Three spots on the camera gimbal need the same cap: two motors and an idler, each with a link screwed across its back. At 1,500 a year, one design should serve all three.

Use the link's outer face as z = 0, on the motor's axis. The link is 14 wide and 5 thick and leaves toward +y. From 14.8 off the axis it has a foot of the same width, which reaches down to z = -17.2. Under it is the motor, 28 across and 13 high, part of which turns. At z = -18 begins the neighbouring part, which turns too and must not be touched. At the idler a lug on it reaches up to z = -14.5, within 13.9 of the axis. Four M2 threads in the motor, at 8 x 14, are reached through holes in the link, and your screws use them.

A small wiring plug lies in a window of the link, its top 0.2 below z = 0 and its nose 1 deep in a socket, and must not work loose. Rain, dust and knocks against door frames are to be expected.

Round the axis it is a plain cup, so it is turned from 6061, and one slot is then milled for the link.

The bore of 29.4 leaves 0.7 about the turning motor, and the wall is 1.8, enough for knocks. The skirt reaches z = -17.2, so 0.8 stays open to the moving neighbour. The idler's lug turns inside the skirt, 0.8 clear of the bore. The slot is 14.4 wide, a 0.2 gap on each side of the link. Below the link its foot fills the slot, which would otherwise stand open to rain for 12.2.

The end is 2 thick and lies flat on the link. It also covers the plug's window, so the plug can back out by only 0.2 and needs no catch. The four screws go through end and link into the motor and clamp all three. Their countersinks take 1.05 of the thickness, and the heads sit flush.

The outer edge is rounded to 2, so it slides off an obstacle and does not chip. Tumbling and anodising finish it.

The part in FreeCAD (millimetres):

```python
"""Drum cover. Covers the roll motor, the tilt motor and the idler; the link leaves through its slot, toward +y."""

import FreeCAD as App
import Part
from FreeCAD import Vector

DRUM_D, DRUM_BORE, DRUM_END, DRUM_GAP = 33, 29.4, 2, 0.8
AXIS_MOTOR_H = 13
AXIS_SCREWS = (8, 14)
LINK_W = 14
LINK_T = 5
DRUM_L = AXIS_MOTOR_H + LINK_T + DRUM_END - DRUM_GAP
M2_CLEAR = 2.4
M2_SINK = 4.5


def half_section(*points):
    """A turned outline of (radius, height) points."""
    outline = [Vector(x, 0, z) for x, z in points]
    return Part.Face(Part.makePolygon(outline + outline[:1]))


def corners(across, along, x=0, y=0):
    return [(x + i * across / 2, y + j * along / 2) for i in (-1, 1) for j in (-1, 1)]


AXIS_HOLES = corners(*AXIS_SCREWS)


def sunk_holes(z, spots, depth):
    """Countersunk M2 clearance holes that go down from a height."""
    r = M2_SINK / 2
    section = half_section((0, 0), (r, 0), (M2_CLEAR / 2, M2_CLEAR / 2 - r), (M2_CLEAR / 2, -depth), (0, -depth))
    hole = section.revolve(Vector(0, 0, 0), Vector(0, 0, 1), 360)
    return [hole.translated(Vector(x, y, z)) for x, y in spots]


DRUM_EDGE_R, DRUM_SLOT = 2, LINK_W + 0.4

r, bore, rim = DRUM_D / 2, DRUM_BORE / 2, DRUM_END - DRUM_L
holes = sunk_holes(DRUM_END, AXIS_HOLES, DRUM_END)
section = half_section((0, 0), (bore, 0), (bore, rim + 0.4), (bore + 0.4, rim), (r - 0.4, rim), (r, rim + 0.4), (r, DRUM_END), (0, DRUM_END))
cover = section.revolve(Vector(0, 0, 0), Vector(0, 0, 1), 360)
cover = cover.makeFillet(DRUM_EDGE_R, [e for e in cover.Edges if e.CenterOfMass.z > DRUM_END - 0.01])
slot = Part.makeBox(DRUM_SLOT, r + 1, DRUM_L, Vector(-DRUM_SLOT / 2, 0, -DRUM_L))
cover = cover.cut(slot).removeSplitter()
cover = cover.cut(holes).removeSplitter()

result = cover
Part.show(result)
```
